This drawer carries a 96-well plate under a row of lenses and out to the user.

Origin: 0.32 inward of the wells' middle, underside; x outward; mm.

- Plate 127.76 x 85.48, base corners R3.2, seated at z = 6 against stops at x = 64.2 and y = 42.7. Wells are read from above and below. It is lowered and lifted by hand.
- Rods of 8 at y = ±63, z = 8; plain bushes 12 x 12.
- Doorway opening y = ±57, z = -2 to 25. Its inner face stops the drawer at x = -87.
- Sprung plate pusher: M3 pivot at (-86, 0), z = 16. Its finger and spring work within x = -81 to -59, y = -51 to -37.5, above z = 6.
- Belt bracket: face at y = 77.5, M3 at x = -124 and -114, z = 8.
- Eight beams, 9 apart, pass at x = -74, from y = -31.5 to 31.5, for a reading without a plate.
- The outer end, x = 80, takes 20 N down.
- Lenses lie at z = -1.5 and 26.
- 1,500 a year.

The nest, the guides and the belt's face must agree with one another, so all are cut in one piece of 6061 plate, 16 mm thick, hard anodised for wear. The bushes' seats are reamed in line.

The nest is 128.4 x 86.2 mm, about 0.7 mm larger than the plate, with relieved corners. A 30° lead-in opens it by 3 mm a side. An opening of 120 x 78 mm leaves ledges about 4 mm wide and clears every well. Notches 50 mm wide let fingers reach the plate's long sides.

An arm runs back along one rod so that its two bushes stand 64 mm apart; the other rod has one. The end load acts 173 mm beyond the front bushes, so the rear one takes 20 x 173 / 64 = 54 N.

The frame is 106 mm wide, to pass the doorway; the wider shoulders behind it are the stop. A 7 mm slot passes the beams. A pocket at the nose leaves a 3 mm lip for pulling out a stuck drawer.

The model, in CadQuery:

```python
"""Carrier."""

from math import radians, tan
import cadquery as cq

THICK_SHEET = 3.04
PITCH = {2: 0.4, 2.5: 0.45, 3: 0.5, 4: 0.7}
ROD_Y = 63
BUSH = (12, 12)
BELT_Y = 88
PULLEY_D = 12.2
BELT_T = 1.4
READ_X = 258
SBS, NEST, WELL_PITCH = (127.76, 85.48, 14.35), (128.4, 86.2), 9  # ANSI/SLAS 1, 2 and 4
PARK_X, CARRIER_H, FRAME_H, NEST_Z, FRAME_W = 332, 16, 13, 6, 106
NOSE, NECK, SHOULDER, TAIL, ARM = 80, -69, -87, -113, -163
LEAD_IN = 3
LEAD_ANGLE = 30
NEST_AT = (0, (SBS[1] - NEST[1]) / 2)
CLAMP_X = -119
BRACKET_SCREWS = (-5, 5)
PIVOT_AT = (-86, 0)
FINGER_X = (17, 25.5)
FINGER_Y = (-48, -39)
SPRING_L = 16
SPRING_SUNK = 4
SPRING_AT = (FINGER_X[0] + SPRING_SUNK - SPRING_L, sum(FINGER_Y) / 2, -5)
BELT_BACK = BELT_Y - PULLEY_D / 2 - BELT_T
ARM_Y = BELT_BACK - THICK_SHEET
ROWS = [(i - 3.5) * WELL_PITCH for i in range(8)]


def span(x0, x1, y0, y1, z):
    """A block between its sides, from z up past the top of the carrier."""
    return (
        cq.Workplane("XY", origin=((x0 + x1) / 2, (y0 + y1) / 2, z))
        .rect(x1 - x0, y1 - y0)
        .extrude(CARRIER_H)
    )


def bores(body, plane, places, d, depth):
    """Flat-bottomed holes into the face that looks along the plane's z."""
    return body.cut(plane.pushPoints(places).circle(d / 2).extrude(-depth))


def drilled(body, plane, places, d, depth):
    """Blind holes that end in the drill's point."""
    drill = (
        cq.Workplane("XZ")
        .polyline([(0, 0), (d / 2, 0), (d / 2, -depth), (0, -depth - 0.3 * d)])
        .close()
        .revolve(360, (0, 0, 0), (0, 1, 0))
        .val()
    )
    return body.cut(plane.pushPoints(places).eachpoint(lambda loc: drill.moved(loc), True))


def tapped(body, plane, places, d, depth):
    """Blind threads, with the core hole under them."""
    body = bores(body, plane, places, d, depth)
    return drilled(body, plane, places, d - PITCH[d], depth + 3 * PITCH[d])


half = FRAME_W / 2
corners = [(SHOULDER, half), (SHOULDER, -half), (TAIL, ROD_Y - 9), (NOSE, half), (NOSE, -half)]
carrier = (
    cq.Workplane("XY")
    .polyline([
        (NOSE, -half), (NOSE, half), (SHOULDER, half), (SHOULDER, ARM_Y), (ARM, ARM_Y), (ARM, ROD_Y - 9), (TAIL, ROD_Y - 9),
        (TAIL, -ROD_Y - 9), (SHOULDER, -ROD_Y - 9), (SHOULDER, -half),
    ])
    .close()
    .extrude(CARRIER_H)
    .edges("|Z")
    .filter(lambda e: (round(e.Center().x), round(e.Center().y)) in corners)
    .fillet(3.3)
)
carrier = carrier.cut(cq.Workplane("XY").rect(120, 78).extrude(CARRIER_H).edges("|Z").fillet(4))
# the air reading is taken through this
carrier = carrier.cut(
    cq.Workplane("XY")
    .center(READ_X - PARK_X, 0)
    .slot2D(ROWS[-1] - ROWS[0] + 7, 7, 90)
    .extrude(CARRIER_H)
)
carrier = carrier.cut(span(NECK, NOSE, -half, half, FRAME_H))

# SBS nest, with corner reliefs
nest = cq.Workplane("XY", origin=(*NEST_AT, NEST_Z))
carrier = carrier.cut(nest.rect(*NEST).extrude(FRAME_H))
carrier = carrier.cut(nest.rarray(NEST[0] - 3, NEST[1] - 3, 2, 2).circle(3.5).extrude(FRAME_H))
carrier = carrier.cut(span(-25, 25, -half, half, NEST_Z))  # finger notches
# a fingertip pulls a stuck drawer by the lip that this leaves
carrier = carrier.cut(span(55, NOSE - 3, -12, 12, NEST_Z).edges("|Z").fillet(3.3))
# for the pusher's finger and spring
carrier = carrier.cut(
    span(
        PIVOT_AT[0] + SPRING_AT[0], PIVOT_AT[0] + FINGER_X[1] + 1.5,
        PIVOT_AT[1] + FINGER_Y[0] - 3, PIVOT_AT[1] + FINGER_Y[1] + 1.5, NEST_Z,
    )
    .edges("|Z")
    .fillet(3.3)
)

# lead-in
lead_in = (
    cq.Workplane("XY")
    .placeSketch(
        cq.Sketch().rect(NEST[0] + 2 * LEAD_IN, NEST[1] + 2 * LEAD_IN).vertices().fillet(LEAD_IN + 0.5)
    )
    .extrude((LEAD_IN + 0.2) / tan(radians(LEAD_ANGLE)), taper=LEAD_ANGLE)
    .rotate((0, 0, 0), (1, 0, 0), 180)
    .translate((*NEST_AT, FRAME_H))
)
carrier = carrier.cut(lead_in)

frame_top = cq.Workplane("XY", origin=(0, 0, FRAME_H))
carrier = drilled(carrier, frame_top, [(-5.5 * WELL_PITCH, half - 3.6)], 4.2, 0.5)  # marks well A1
shoulder = cq.Workplane("YZ", origin=(SHOULDER, 0, 0))
carrier = bores(carrier, shoulder, [(y, CARRIER_H / 2) for y in (-ROD_Y, ROD_Y)], BUSH[0], SHOULDER - ARM)
top = cq.Workplane("XY", origin=(0, 0, CARRIER_H))
carrier = tapped(carrier, top, [PIVOT_AT], 3, 8)
arm_side = cq.Workplane("ZX", origin=(0, ARM_Y, 0))
carrier = tapped(carrier, arm_side, [(CARRIER_H / 2, CLAMP_X + x) for x in BRACKET_SCREWS], 3, 6)

result = carrier
```
